Light from a small lamp has to reach the work below it through a clear part, which also carries the lamp and keeps grit out of its hood. Datum: grinder's shaft axis, wheel mid-plane; x forward, y up.

- Below: the guard's round rim, radius 87.5, with a hole for a 3.5 mm tapping screw at x 14.5.
- Around: the hood's inside, a disc of radius 82 about (25.5, 62), 33 mm wide at its centre and 1.5° narrower per side outward, with its edges rounded at 9 mm. Its boss ends at (82, 110) and takes another such screw from below. The hood's opening ends at x 94.
- Lamp holder: 18 mm across, snaps into a 12.7 mm hole with flats 11.5 apart, in a wall 1.8 mm thick. The bulb, 16 mm across, reaches 52 mm forward.

Holder and bulb weigh 17 g and are shaken at 47.5 to 57.5 Hz. The bulb must stand free once the hood is off. Make 60,000 a year.

Clear, tough and safe beside a lamp: that points to polycarbonate, grade V0, injection moulded. One piece does both jobs. An upright wall at x 23 holds the lamp, and a flat shelf 2 mm thick runs forward under the bulb to x 92.9.

Vibration sets the rest. The lamp hangs from a wall about 2 mm thick, so two ribs, 1.5 mm thick and 22 mm high, brace it to the shelf. They stand 11 mm each side of the middle, clear of the 18 mm holder. Screws hold the part at its foot and at its nose. The first resonance is estimated near 170 Hz, well above 57.5 Hz, and is still to be tested.

The wall tapers for draft, so a shallow round recess behind the hole brings it to an even 1.8 mm for the holder's barbs. A slide in the mould forms both. The outline stays 0.4 mm inside the hood.

CAD program (CadQuery, mm):

```python
"""Lamp window."""

from math import cos, radians, sin, tan
import cadquery as cq

BUSH_HOLE, BUSH_FLATS = 12.7, 11.5  # double-D hole for the snap-in lamp holder
GUARD_R = 87.5
HOOD_CENTRE, HOOD_R, HOOD_HALF, HOOD_EDGE, HOOD_WALL, HOOD_DRAFT = (25.5, 62), 84, 18.5, 11, 2, 1.5
HOOD_NOSE = (94, 108)
WINDOW_Y, WINDOW_T, WINDOW_PLAY, WINDOW_SCREW_X, WINDOW_FOOT_Y = 110, 2, 0.4, 14.5, 89
WINDOW_WALL, WINDOW_DRAFT, BRACE, BRACE_T, BRACE_Z = 2.3, 0.6, (30, 22), 1.5, 11  # two ribs brace the holder's wall to the shelf
NOSE_SCREW_X = 82
HOLDER_X = 23
HOLDER_D = 18
HOLDER_GRIP = 1.8
HOLDER_SEAT_D = 15
LAMP_Y = WINDOW_Y + HOLDER_D / 2 + 0.5


def polar(r, angle, about=(0, 0)):
    return about[0] + r * cos(radians(angle)), about[1] + r * sin(radians(angle))


def level(y):
    """A level sketch plane at height y that looks up; its x is X and its y is -Z."""
    return cq.Plane(origin=(0, y, 0), xDir=(1, 0, 0), normal=(0, 1, 0))


def hood_body(inset):
    """The hood is cut from a disc with crowned sides and round edges."""
    r, half = HOOD_R - inset, HOOD_HALF - inset
    edge = half - r * tan(radians(HOOD_DRAFT))
    profile = (
        cq.Sketch()
        .polygon([(0, -half), (r, -edge), (r, edge), (0, half), (0, -half)])
        .vertices(">X")
        .fillet(HOOD_EDGE - inset)
    )
    return (
        cq.Workplane("XZ")
        .placeSketch(profile)
        .revolve(360, (0, 0, 0), (0, 1, 0))
        .rotate((0, 0, 0), (0, 0, 1), -90)
        .translate((*HOOD_CENTRE, 0))
    )


def under_lamp():
    """The guard's band, on which hood and window stand."""
    return cq.Workplane("XY").circle(GUARD_R).extrude(60, both=True)


HOLDER_PLANE = cq.Plane(
    origin=(*polar(LAMP_Y - WINDOW_Y, 90 + WINDOW_DRAFT, (HOLDER_X, WINDOW_Y)), 0),
    xDir=(0, 0, -1),
    normal=(*polar(1, WINDOW_DRAFT), 0),
)


def window_braces():
    root, top = HOLDER_X - 1, WINDOW_Y + BRACE[1]
    foot_half = BRACE_T / 2
    top_half = foot_half - BRACE[1] * tan(radians(WINDOW_DRAFT))
    slope = cq.Plane(origin=(root + BRACE[0], WINDOW_Y, 0), xDir=(0, 0, 1), normal=(BRACE[1], BRACE[0], 0))
    return (
        cq.Workplane("YZ", origin=(root, 0, 0))
        .polyline([(WINDOW_Y, BRACE_Z - foot_half), (top, BRACE_Z - top_half),
                   (top, BRACE_Z + top_half), (WINDOW_Y, BRACE_Z + foot_half)])
        .close()
        .extrude(BRACE[0])
        .cut(cq.Workplane(slope).rect(100, 100).extrude(50))
        .mirror("XY", union=True)
    )


def window_foot(low):
    """The drafted foot with its screw hole, which widens upwards."""
    height = WINDOW_FOOT_Y - low
    draft = height * tan(radians(1))
    x = WINDOW_SCREW_X + 1.5
    bottom = cq.Sketch().rect(13, 11).vertices().fillet(1)
    top = cq.Sketch().rect(13 - 2 * draft, 11 - 2 * draft).vertices().fillet(1 - draft)
    hole = cq.Solid.makeCone(1.9, 1.9 + draft, height, cq.Vector(WINDOW_SCREW_X, low, 0), cq.Vector(0, 1, 0))
    return (
        cq.Workplane(level(low))
        .placeSketch(bottom.moved(cq.Location((x, 0, 0))), top.moved(cq.Location((x, 0, height))))
        .loft()
        .cut(cq.Workplane(obj=hole))
    )


def make_lamp_window():
    """Screwed to the guard and to the hood's nose, it carries the lamp holder in its wall and shuts the hood from below; with the hood off, the bulb stands free.."""
    under, back, low, high = WINDOW_Y - WINDOW_T, HOLDER_X - WINDOW_WALL, GUARD_R - 5, HOOD_CENTRE[1] + HOOD_R
    # an even seat for the holder's barbs
    seat = cq.Workplane(HOLDER_PLANE).workplane(offset=-HOLDER_GRIP).circle(HOLDER_SEAT_D / 2).extrude(-1)
    nose_hole = cq.Workplane(level(under)).center(NOSE_SCREW_X, 0).circle(2).extrude(WINDOW_T)
    return (
        cq.Workplane("XY")
        .polyline([(back - 0.2, low), (HOLDER_X - 0.3, low), (HOLDER_X, under), (HOOD_NOSE[0], under), (HOOD_NOSE[0], WINDOW_Y),
                   (HOLDER_X, WINDOW_Y), (HOLDER_X - (high - WINDOW_Y) * tan(radians(WINDOW_DRAFT)), high), (back + 0.45, high)])
        .close()
        .extrude(HOOD_HALF, both=True)
        .intersect(hood_body(HOOD_WALL + WINDOW_PLAY))
        .union(window_braces())
        .union(window_foot(low))
        .cut(under_lamp())
        .cut(bush_hole(2 * HOLDER_GRIP))
        .cut(seat)
        .cut(nose_hole)
    )


def bush_hole(depth):
    flats = cq.Workplane(HOLDER_PLANE).rect(2 * BUSH_HOLE, BUSH_FLATS).extrude(-depth)
    return cq.Workplane(HOLDER_PLANE).circle(BUSH_HOLE / 2).extrude(-depth).intersect(flats)


result = make_lamp_window()
```
